- Job: the hinge on which a sprung wheel drive swings, under an indoor service robot.
- Datum: the middle of the hinge, on its axis. Both ends are alike.
- Fixed bracket: two legs with 10 mm holes, from 45.8 to 48.8 mm out.
- Swinging arm: two bronze bushes with 10 mm bores, from 49.2 to 56 mm out.
- Motion: 7° up and 4.5° down, at every sill and dip.
- Load: up to 220 N across the axis at one end, where the overhung wheel bears.
- Service: it must come out sideways with hand tools. Stock 8 mm retaining clips to DIN 6799 are on hand, 1 mm thick.
- Room: 69 mm out from the middle at either end.
- Floor dust and damp mopping.
- 200 a year.

The pin has to carry 220 N beside a bracket leg, let the bushes turn and come out by hand. From the middle of the leg to the middle of the bush is 5.3 mm, so bending is 220 x 5.3 / 97 mm³ = 12 MPa. The 10 mm bores set the size, and strength is no issue.

I turn it from stainless 303, which cuts freely and needs no plating that would eat into the fit. It is then ground to 9.95 mm, which leaves 0.05 mm in the bores. It is 121 mm long.

Each end has a groove 8 mm across and 1.05 mm wide for the clip, starting 56.5 mm out. That leaves 0.5 mm of play beyond each bush. Almost 2 mm of full diameter stands outside each groove to back the clip, and a chamfer then leads the pin through four holes in line.

The model, in CadQuery:

```python
"""Pivot pin."""

import cadquery as cq

SIDES = (-1, 1)  # the pin's two ends
MOTOR_X = 138
PIVOT_D = 10
BUSH_L = 5
ARM_X = 36
PIVOT_SPAN = MOTOR_X - ARM_X
CLIP_X = PIVOT_SPAN / 2 + BUSH_L + 0.5
PIN_HALF = [(5, CLIP_X), (4, CLIP_X), (4, CLIP_X + 1.05), (5, CLIP_X + 1.05), (5, CLIP_X + 3), (4.3, CLIP_X + 4), (0, CLIP_X + 4)]  # groove to DIN 6799
PIN_PROFILE = [(min(r, PIVOT_D / 2 - 0.025), s * z) for s in SIDES for r, z in PIN_HALF[::s]]

result = (
    cq.Workplane("XZ")
    .polyline(PIN_PROFILE)
    .close()
    .revolve(360, (0, 0, 0), (0, 1, 0))
)
```
